Behind the foot of a fire robot's turret liner, heat can creep in under the rear deck. Close that gap with lagging, two pieces deep, each 25 mm: 80 pieces a year.

Heights are from the turret's floor, and sideways positions from the robot's middle plane, left positive. The liner's back wall is 666 mm wide over its sides, and the lagging goes flat against it. The deck's underside is 100 mm above the floor. The deck is part of a large cover that is lowered on afterwards.

Two 6 mm steel-sheathed cables pass straight through, at height 20, with their middles at 46 and 54. Outside it is 1000 °C for up to half an hour. Nothing loads the lagging but its own weight and the robot's shaking.

The temperature calls for ceramic-fibre felt, cemented to the liner. Each piece is a rectangle, 666 mm wide to match the liner and 98 mm high. The 2 mm left under the deck matter: the cover comes down last, and a board at full height would be caught and crushed by it.

Both cables share one hole. Together they span 14 mm, so a hole of 18 mm at height 20 and 50 mm to the left lets them through with 2 mm to spare at each side. Two separate holes would leave a sliver of 2 mm between them, which felt wouldn't hold.

Felt alone wouldn't quite close the gap: the 2 mm slit under the deck and the room round the cables would stay open to the heat. So both are packed with loose ceramic fibre, once the cables are in and before the cover comes down. Along the top it is laid about 5 mm high, and gives way under the deck to 2 mm; round the cables it is pushed in through both pieces, 50 mm deep.

The same blank serves both layers, and their holes line up. It is cut with a computer-guided knife, since a laser would melt the fibres and not cut cleanly through 25 mm, and a change of cable route still costs nothing in tools.

CAD program (FreeCAD, mm):

```python
"""Turret foot insulation, lying flat: x is the height above the turret's floor, y runs to the left from the robot's middle plane, and z = 0 is the middle of the thickness.
The heights among the constants are from the ground.
At fitting, the slit under the deck and the room round the cables are packed with loose ceramic fibre."""

import FreeCAD as App
import Part
from FreeCAD import Vector

HULL_TOP = 555
TOP_T = 5
JOINT_SET = 5
TOP_Z = HULL_TOP + JOINT_SET
FLOOR = TOP_Z + TOP_T  # the turret's floor
BOARD_T = 25
DECK = 667
SKIN_T = 2
LINER_Y = 330
LINER_T = 3
RELEASE_WAY = (50, 585)
RELEASE_D = 18

UNDER_DECK = DECK - 2 * SKIN_T
x0 = 0
x1 = UNDER_DECK - FLOOR
y0 = -LINER_Y - LINER_T
y1 = LINER_Y + LINER_T

board = Part.makeBox(x1 - x0, y1 - y0, BOARD_T, Vector(x0, y0, -BOARD_T / 2))
hole = Part.makeCylinder(RELEASE_D / 2, 2 * BOARD_T, Vector(RELEASE_WAY[1] - FLOOR, RELEASE_WAY[0], -BOARD_T))

result = board.cut(hole)
Part.show(result)
```
